A robot's thigh is two upright plates whose inner faces stand 124 mm apart. Hip and knee gears both sit on the outer plate and feed up to 103 N m into it, so a cross member must make the inner plate share the load. It also carries electronics and draws off their heat. Take the datum midway between the plates, y across, z up. The plates have M4 clearance holes at z 0 and ±33 and a 3 mm dowel hole at z −11. Four drivers, 54 by 40 mm, sit on the front at y ±29, z ±22, each with M3 screws 23 mm either side of its centre. A plug board, 80 by 40 mm, sits on the back at z 2, with M3 screws at y ±36. Both legs need one: two a year.

One flat plate can be both the shear tie and the heat sink. I mill it from 7075, 124 mm long, 94 high and 8 thick.

- The height covers the two rows of drivers, which span 84 mm, and spreads the end screws over 66 mm, so the joint resists racking.
- At 8 mm, the edges take M4 threads with 2 mm of metal on either side. A dowel in each end fixes the position before the screws are tightened.
- The face stays solid, without lightening pockets, so heat spreads from all four drivers. The piece weighs about 260 g.
- The M3 holes are tapped right through, which is simpler than blind threads in a thin plate.
- The hole pattern is symmetrical about the middle, so the same piece fits the other leg.

The model, in CadQuery:

```python
"""Thigh web.

The origin is on the hip's pitch axis, with x forward; the datum midway between the plates lies at y 16, z -185."""

import cadquery as cq

PITCH = {1.6: 0.35, 2: 0.4, 2.5: 0.45, 3: 0.5, 4: 0.7, 5: 0.8, 8: 1.25}
TAP_DRILL = {1.6: 1.25, 2: 1.6, 2.5: 2.05, 3: 2.5, 4: 3.3, 5: 4.2, 8: 6.8}
DOWEL_PRESS = 2.98
DOWEL_DEEP = 6
DRIVERS = {"Large": (54, 40, 15, 70), "Small": (44, 30, 10, 30), "Triple": (36, 30, 9, 25),
           "Junction": (80, 40, 10, 55), "Shank": (44, 30, 10, 25)}  # drivers and plug boards: long, wide, high, grams
WEB = 8  # cross members that take screws in their edges
THIGH_WEB_X, THIGH_WEB_Z, THIGH_WEB_SCREWS = 61, (-232, -138), (-218, -185, -152)
THIGH_DRIVERS = {"knee": (-13, -207), "hip yaw": (-13, -163), "hip roll": (45, -207), "hip pitch": (45, -163)}
THIGH_DOWELS, THIGH_LOOM = (-196, -173), (16, -173)


def turned(profile):
    """The solid of a half section (radius, depth) about y."""
    return cq.Workplane("XY").polyline(profile).close().revolve(360, (0, 0, 0), (0, 1, 0))


def thread_depth(m):
    return 2 * m + 1


def blind_thread(m):
    depth, core = thread_depth(m), TAP_DRILL[m] / 2
    floor = depth + 3 * PITCH[m]
    return [(0, 0), (m / 2, 0), (m / 2, depth), (core, depth), (core, floor), (0, floor + 0.6 * core)]


def pin_seat(d, depth):
    """A reamed blind hole, with the drill's point."""
    core = round(d - 0.2, 1) / 2
    return [(0, 0), (d / 2, 0), (d / 2, depth), (core, depth), (0, depth + 0.6 * core)]


DOWEL_SEAT = pin_seat(DOWEL_PRESS, DOWEL_DEEP + 1)


def driver_screws(size, at):
    reach = DRIVERS[size][0] / 2 - 4
    return [(at[0] + reach, at[1]), (at[0] - reach, at[1])]


THIGH_SIDES = (-46, 78)
THIGH_JUNCTION = (THIGH_LOOM[0], THIGH_LOOM[1] - DRIVERS["Junction"][1] / 4)

# A cross member between two side plates; it keeps them from twisting, and takes the drivers' heat.
(y0, y1), (z0, z1) = THIGH_SIDES, THIGH_WEB_Z
plate = cq.Workplane("XY").box(WEB, y1 - y0, z1 - z0).translate((THIGH_WEB_X, (y0 + y1) / 2, (z0 + z1) / 2))

# tapped holes and a dowel seat in each side edge
edge_holes = turned(DOWEL_SEAT).translate((THIGH_WEB_X, y0, THIGH_DOWELS[0]))
for z in THIGH_WEB_SCREWS:
    edge_holes = edge_holes.union(turned(blind_thread(4)).translate((THIGH_WEB_X, y0, z)))
plate = plate.cut(edge_holes).cut(edge_holes.mirror("XZ", (0, (y0 + y1) / 2, 0)))

# tapped holes through the web for the drivers and the junction board
screws = [q for p in THIGH_DRIVERS.values() for q in driver_screws("Large", p)]
screws += driver_screws("Junction", THIGH_JUNCTION)
plate = plate.cut(
    cq.Workplane("YZ", origin=(THIGH_WEB_X - WEB / 2, 0, 0)).pushPoints(screws).circle(3 / 2).extrude(WEB)
)

result = plate
```
